- Ties the two side plates of a crawler's track frame together, inside the belt loop. 800 a year, outdoors.
- Datum: the middle of its foot. The plates are 46 mm apart.
- Each plate is held by M4 screws 4.5 and 41.5 mm above the foot, and located by a 4 mm dowel, 10 long, at 14 mm.
- A plastic guide for the belt's upper run rests on top, 46 mm above the foot, with one M4 screw in the centre.
- A plastic shoe straddles the foot, held by an M3 screw along the track, 6 mm up.
- Load: up to 600 N upward on the foot, half of what all the magnets pull on bare steel, when a weld lifts the belt against the shoe; about 120 N of friction along the track.

The neighbours set the height and width at 46 mm each; the thickness is mine. At 10 mm an M4 thread has 3 mm of metal on either side, and so has a dowel.

I mill the post from 6061-T6 plate, then tap and ream it from three edges in a jig. The plates' threads are 12 mm deep, three diameters, because aluminium threads are weak. The dowels are a press fit here, so they stay put when a plate comes off.

A 24 mm hole through the middle saves weight and leaves 11 mm above and below. Even if the lower arm took the shoe's 600 N alone, its moment would be 600 × 24 / 4 = 3.6 N m, or 18 MPa. The upper arm gives the guide's screw 11 mm of thread, which opens into the hole, so there is no blind end to tap.

The model, in CadQuery:

```python
"""Post. The origin is the middle of the block, 23 mm above the foot; x runs along the track, z up."""

import cadquery as cq

LEFT, RIGHT = SIDES = (-1, 1)
PITCH = {2.5: 0.45, 3: 0.5, 4: 0.7, 5: 0.8}
DOWEL_HOLE_DEPTH = 6.5
DOWEL_PRESS = 3.98
PLATE_GAP = 46
POST_T = 10
POST_H = 46
POST_Z = 36
POST_SCREWS = 37
POST_BORE = 24
POST_THREAD = 12
DOWEL_Z = 27
SHOE_SCREW = 6


def seat(at, out):
    """A place on a face; its z points out of the face."""
    return cq.Plane(origin=at, normal=out).location


def turned(profile):
    """A body of revolution about z, from points (diameter, z)."""
    points = [(d / 2, z) for d, z in profile]
    return cq.Workplane("XZ").polyline(points).close().revolve(360, (0, 0, 0), (0, 1, 0))


def drill_depth(size, thread):
    return thread + 2 * PITCH[size]


def tapped(size, thread):
    """A blind tapped hole below z = 0: the thread, the core hole beyond it and the drill's point."""
    core, depth = size - PITCH[size], drill_depth(size, thread)
    return turned([(0, 0), (size, 0), (size, -thread), (core, -thread), (core, -depth), (0, -depth - 0.3 * core)])


def dowel_hole(diameter):
    """A blind reamed hole below z = 0, with the drill's point."""
    return turned([(0, 0), (diameter, 0), (diameter, -DOWEL_HOLE_DEPTH), (0, -DOWEL_HOLE_DEPTH - 0.3 * diameter)])


def cut(body, tool, places):
    for place in places:
        body = body.cut(cq.Workplane(obj=tool.val().moved(place)))
    return body


POST_DOWELS = [seat((0, side * PLATE_GAP / 2, DOWEL_Z - POST_Z), (0, side, 0)) for side in SIDES]


def post_threads():
    return [seat((0, side * PLATE_GAP / 2, way * POST_SCREWS / 2), (0, side, 0)) for side in SIDES for way in (-1, 1)]


# The block with its bore and the hole for the shoe's screw
post = (
    cq.Workplane("YZ")
    .rect(PLATE_GAP, POST_H)
    .circle(POST_BORE / 2)
    .moveTo(0, SHOE_SCREW - POST_H / 2)
    .circle(3 / 2)
    .extrude(POST_T / 2, both=True)
)
post = cut(post, tapped(4, POST_THREAD), post_threads())
post = cut(post, dowel_hole(DOWEL_PRESS), POST_DOWELS)

# From the top into the bore
post = post.cut(cq.Workplane("XY").circle(4 / 2).extrude(POST_H / 2))

result = post
```
